A 3.3 g motor drops into an upright pod from above and must be shut in, against 0.24 N of propeller pull and falls of 0.8 m. With the floor as z 0 and the shaft as centre (mm), the pod is 9.5 across at its top, z 19.2, and 9.7 at z 13. Three barbs on it, at 60°, 180° and 300°, are 1.05 wide, reach radius 5.7 and have undersides at z 12.2. The motor's can is 7 across and ends at 18.5, or 19 in a longer type; its 2.2 mm bush stands 0.6 higher. A hub spins above z 21.6. An arm leaves the pod at 0° and struts at ±120°. The line fits 800,000 a year by hand, without tools.

Fitting by hand without tools suggests a snap, and PP bends well enough for one. The cap is a plate 1.2 thick with three loops hanging from it, each made of two legs joined by a bar at the foot. The loops sit over the barbs and so miss the arm and the struts.

Each bar catches 0.5 under its barb. The legs are 7.25 long from plate to bar and about 0.86 thick, so snapping on strains them by 1.5 × 0.86 × 0.5/7.25² = 1.2%, which PP stands easily. A gap of 0.25 between bar and barb absorbs the scatter of both mouldings.

The 5.6 opening lets the bush through but stops the 7 mm can. The top face at 20.4 stays 1.2 under the hub. Inside, the loops flare by 3° toward their feet: that guides them over the pod and lets the mould shut off cleanly between the legs.

The part in CadQuery (millimetres):

```python
"""Pod cap."""

import math
import cadquery as cq

SHUT_OFF = 3  # degrees, on edges along which the halves of a mould shut on each other
SHUT_SLOPE = math.tan(math.radians(SHUT_OFF))
POD_R = 4.85
POD_TOP = 19.2
CLIP_ANGLES, RIB_ROOT, BARB_Z = (60, 180, 300), 3.9, 12.2
CAP_R, CAP_TOP, CAP_MOUTH = 4.8, 20.4, 2.8
CLIP_Z, CLIP_R, LEG_SPREAD = 11, 5.9, 16.5  # the loops flare toward their feet
CLIP_BORE, CLIP_ROOM = 4.82, 0.25  # the loops' inner radius under the plate, and the room between bar and barb, which outlasts the scatter of both mouldings
LEG_ROWS = ((CLIP_Z, CLIP_R, 1.6), (19.4, 5.68, 1.42), (20, 5.5, 1.38), (CAP_TOP, 5.1, 1.25))  # z, outer radius, width


def turned(*profile, arc=360):
    """A solid of revolution about z from (radius, z) corners."""
    return cq.Workplane("XZ").polyline(profile).close().revolve(arc, (0, 0, 0), (0, 1, 0))


def pod_rib(rows):
    """An upright rib along x, with rounded edges."""
    sections = [
        cq.Sketch()
        .rect(r - RIB_ROOT, width)
        .vertices()
        .fillet(width / 4)
        .moved(cq.Location(cq.Vector((r + RIB_ROOT) / 2, 0, z)))
        for z, r, width in rows
    ]
    return cq.Workplane("XY").placeSketch(*sections).loft(ruled=True)


def cap_room():
    """The room for the pod between the cap's loops, which flares into a lead-in, and the mouth above it."""
    return turned((0, CLIP_Z), (CLIP_BORE + SHUT_SLOPE * (POD_TOP - CLIP_Z), CLIP_Z), (CLIP_BORE, POD_TOP), (CAP_MOUTH + 0.05, POD_TOP), (CAP_MOUTH, CAP_TOP), (0, CAP_TOP))


def make_pod_cap():
    cap = turned((0, POD_TOP), (CAP_R, POD_TOP), (CAP_R - 0.02, CAP_TOP), (0, CAP_TOP)).edges(">Z").fillet(0.3)
    leg = pod_rib(LEG_ROWS)
    bar = turned(
        (POD_R, CLIP_Z),
        (CLIP_R - 0.02, CLIP_Z),
        (CLIP_R - 0.04, BARB_Z - CLIP_ROOM),
        (POD_R, BARB_Z - CLIP_ROOM),
        arc=2 * LEG_SPREAD,
    )
    for angle in CLIP_ANGLES:
        for side in (-1, 1):
            cap = cap.union(leg.rotate((0, 0, 0), (0, 0, 1), angle + side * LEG_SPREAD))
        cap = cap.union(bar.rotate((0, 0, 0), (0, 0, 1), angle - LEG_SPREAD))
    return cap.cut(cap_room())


result = make_pod_cap()
```
